This part closes the front of a dry hull that dives to 300 m, where the sea presses with 3 MPa; a failing battery can push from inside with 0.2 MPa. The hull's end face is flat from radius 99 to 110.7, its bore is 196 mm, and eight M4 threads lie on radius 104.5, the first 22.5 degrees from the top. A flooded nose with 112 mm inner radius laps over it. With y to starboard and z up from the axis, the wet side must carry a bracket on M6 screws at y 0, z 62, 30 and −2, an anode and a pinger on M6 at y ∓58, z −30, and two M10 × 1 fittings, sealed under their heads, that reach the dry side at y ∓52, z 30. Twelve are made a year.

Depth sets the thickness. A flat plate on a 99 mm radius under 3 MPa, 18 mm thick, sees 1.24 × 3 × (99/18)² = 113 MPa, and about double at the rim of a screw hole near the centre. Aluminium 6061-T6 yields at around 270. A dome would be thinner, but bracket and fittings want a flat face.

It is turned, then drilled. A flange of 111 mm radius rests on the hull's end and takes the sea's push of 90 kN. The eight M4 screws hold it against the push from inside, 6 kN or 750 N each.

Behind the plate a ring enters the bore with 0.08 mm of play on the radius and carries two O-ring grooves. Their floors lie 2.8 mm from the hull's bore, which squeezes a 3.5 mm cord by a fifth. The ring is hollowed to 88 mm radius, which saves weight.

The M6 holes are blind and leave nearly 5 mm of floor, so only the two M10 fittings reach the dry side.

CAD program (CadQuery, mm):

```python
"""Front bulkhead. X runs aft along the hull's axis: the wet face lies at x = 235, the hull's end face at x = 245."""

import math
import cadquery as cq


def lead(length):
    """How much a 20 degree lead-in takes off the radius."""
    return round(length * math.tan(math.radians(20)), 2)


CLEAR_M4 = 4.5
M6, M6_PITCH, M6_DEPTH = 6, 1.0, 11.6
RING = 98  # radius of the hull's bore
PLAY = 0.08
BIG_GROOVE = 4.8
GROOVE_ROOT = RING - 2.8
M10_FINE = 10
SONAR_FRONT = 245  # the nose laps over the sonar hull from here
BULKHEAD_FACE, BULKHEAD_T, BULKHEAD_END, BULKHEAD_RECESS = 235, 18, 273, 88
BULKHEAD_OUTSIDE = [(BULKHEAD_FACE, 110), (BULKHEAD_FACE + 1, 111), (SONAR_FRONT, 111), (SONAR_FRONT, RING - PLAY),
                    (BULKHEAD_END - 3, RING - PLAY), (BULKHEAD_END, RING - PLAY - lead(3))]
BULKHEAD_INSIDE = [(BULKHEAD_FACE, 0), (BULKHEAD_FACE + BULKHEAD_T, 0), (BULKHEAD_FACE + BULKHEAD_T, BULKHEAD_RECESS), (BULKHEAD_END, BULKHEAD_RECESS)]
BULKHEAD_GROOVES = (253, 261.5)

# places on the wet face, as (y, z)
FRAME_SCREWS = [(0, z) for z in (62, 30, -2)]
NOSE_PENETRATOR, DEPTH_SENSOR = (-52, 30), (52, 30)
NOSE_ANODE, PINGER = (-58, -30), (58, -30)
M6_HOLES = [*FRAME_SCREWS, NOSE_ANODE, PINGER]

bulkhead = (
    cq.Workplane("XY")
    .polyline([*BULKHEAD_OUTSIDE, *BULKHEAD_INSIDE[::-1]])
    .close()
    .revolve(360, (0, 0, 0), (1, 0, 0))
)

for start in BULKHEAD_GROOVES:
    groove = (
        cq.Workplane("XY")
        .moveTo(start, GROOVE_ROOT)
        .rect(BIG_GROOVE, RING + 0.2 - GROOVE_ROOT, centered=False)
        .revolve(360, (0, 0, 0), (1, 0, 0))
    )
    bulkhead = bulkhead.cut(groove)

wet_face = cq.Workplane("YZ", origin=(BULKHEAD_FACE, 0, 0))

screws = wet_face.polarArray(104.5, 22.5, 360, 8).circle(CLEAR_M4 / 2).extrude(SONAR_FRONT - BULKHEAD_FACE)
threads = wet_face.pushPoints(M6_HOLES).circle(M6 / 2).extrude(M6_DEPTH)
# the tap drill goes deeper than the thread
tap_drills = wet_face.pushPoints(M6_HOLES).circle((M6 - M6_PITCH) / 2).extrude(M6_DEPTH + 1.6 * M6_PITCH)
ports = wet_face.pushPoints([NOSE_PENETRATOR, DEPTH_SENSOR]).circle(M10_FINE / 2).extrude(BULKHEAD_T)

bulkhead = bulkhead.cut(screws).cut(threads).cut(tap_drills).cut(ports)

result = bulkhead
```
